Four quadcopter arms meet at the middle of the craft and need a plate on top to hold them down. Measure from the craft's centre and from the arms' upper face.

Each arm has two M3 screws from below, at (±10, ±10) and (±22, ±17); their tips stand 4.5 mm above the arms. Each arm's root ends 1 mm from the centre, and its motor lifts with 14 N at 105 mm out.

The control boards screw down from above with M3 screws on a 30.5 mm square. An arm must slide out sideways with the boards still in place, so nothing may hang below this plate.

Posts of 5.8 mm across corners stand at (±13, 26.7) and (±13, −32). Low weight and price matter. Quantity: 2,000 a year.

An arm pries at the plate's edge, 34.6 mm out, with 14 × 104 / 33.6 = 43 N. I use 2.5 mm phenolic laminate, routed: light, and much cheaper than carbon.

The arm screws need threads on the far side. Eight 4.2 mm holes take press nuts from above, so the screws pull the nuts' flanges onto the plate.

The board screws pull the other way, so their four nuts go in from below. Each sits in a sink 5.8 mm across and 0.9 mm deep. The nut's 0.8 mm head stays 0.1 mm inside the face, and an arm slides past it. Above the sink 1.6 mm of laminate takes the pull. The nut's hole stops 2 mm deep, and only a 3.2 mm screw hole goes on through.

The outline spreads over the outer screws and draws in between the arms, clear of the posts. Two slots take cable ties.

The part in OpenSCAD (millimetres):

```openscad
// Clamp plate. It lies upside down here, as it is routed.

$fn = 96;

PLATE_T = 2.5;
M3_CLEAR = 3.2;
NUT_HOLE = 4.2;
ARM_SCREWS = [[10, 10], [22, 17]];  // in one quarter
STACK = 30.5;  // board stack standard 30.5 x 30.5, M3
STACK_SINK = [5.8, 0.9];  // diameter, depth: the stack nuts lie inside the clamp plate, so the boards are screwed on from above and an arm slides out under them once its stack screw is backed into the plate
STACK_NUT_DEPTH = 2;  // of the hole for the nut's shank
CLAMP_HALF = [[0, 13.9], [22, 26.5], [31.3, 17.3], [19.6, 0], [31.3, -17.3], [22, -26.5], [0, -13.9]];
OUTER_R = 6;  // of the corners that point outwards
INNER_R = 3;  // of the corners that point inwards
TIE_SLOT_AT = [19.9, -4.8];
TIE_SLOT = [4.6, 1.8];
TIE_SLOT_ANGLE = -56;
eps = 0.01;

// The corners of a half outline and of its mirror image.
function whole(half) = concat(
    half,
    [for (i = [len(half) - 1 : -1 : 0]) if (half[i][0] != 0) [-half[i][0], half[i][1]]]
);

module symmetric(half) {
    offset(r = OUTER_R) offset(delta = -OUTER_R)
        offset(r = -INNER_R) offset(delta = INNER_R)
            polygon(whole(half));
}

module slot(size) {
    hull()
        for (side = [1, -1])
            translate([side * (size[0] - size[1]) / 2, 0])
                circle(d = size[1]);
}

module four_quarters(points) {
    for (p = points, x = [1, -1], y = [1, -1])
        translate([x * p[0], y * p[1], 0])
            children();
}

module stack_hole() {
    translate([0, 0, -eps])
        cylinder(d = M3_CLEAR, h = PLATE_T + 2 * eps);
    translate([0, 0, PLATE_T - STACK_NUT_DEPTH])
        cylinder(d = NUT_HOLE, h = STACK_NUT_DEPTH + eps);
    translate([0, 0, PLATE_T - STACK_SINK[1]])
        cylinder(d = STACK_SINK[0], h = STACK_SINK[1] + eps);
}

module plate() {
    difference() {
        linear_extrude(PLATE_T)
            difference() {
                symmetric(CLAMP_HALF);
                for (side = [1, -1])
                    translate([side * TIE_SLOT_AT[0], TIE_SLOT_AT[1]])
                        rotate(side * TIE_SLOT_ANGLE)
                            slot(TIE_SLOT);
            }
        four_quarters(ARM_SCREWS)
            translate([0, 0, -eps])
                cylinder(d = NUT_HOLE, h = PLATE_T + 2 * eps);
        four_quarters([[STACK / 2, STACK / 2]])
            stack_hole();
    }
}

plate();
```
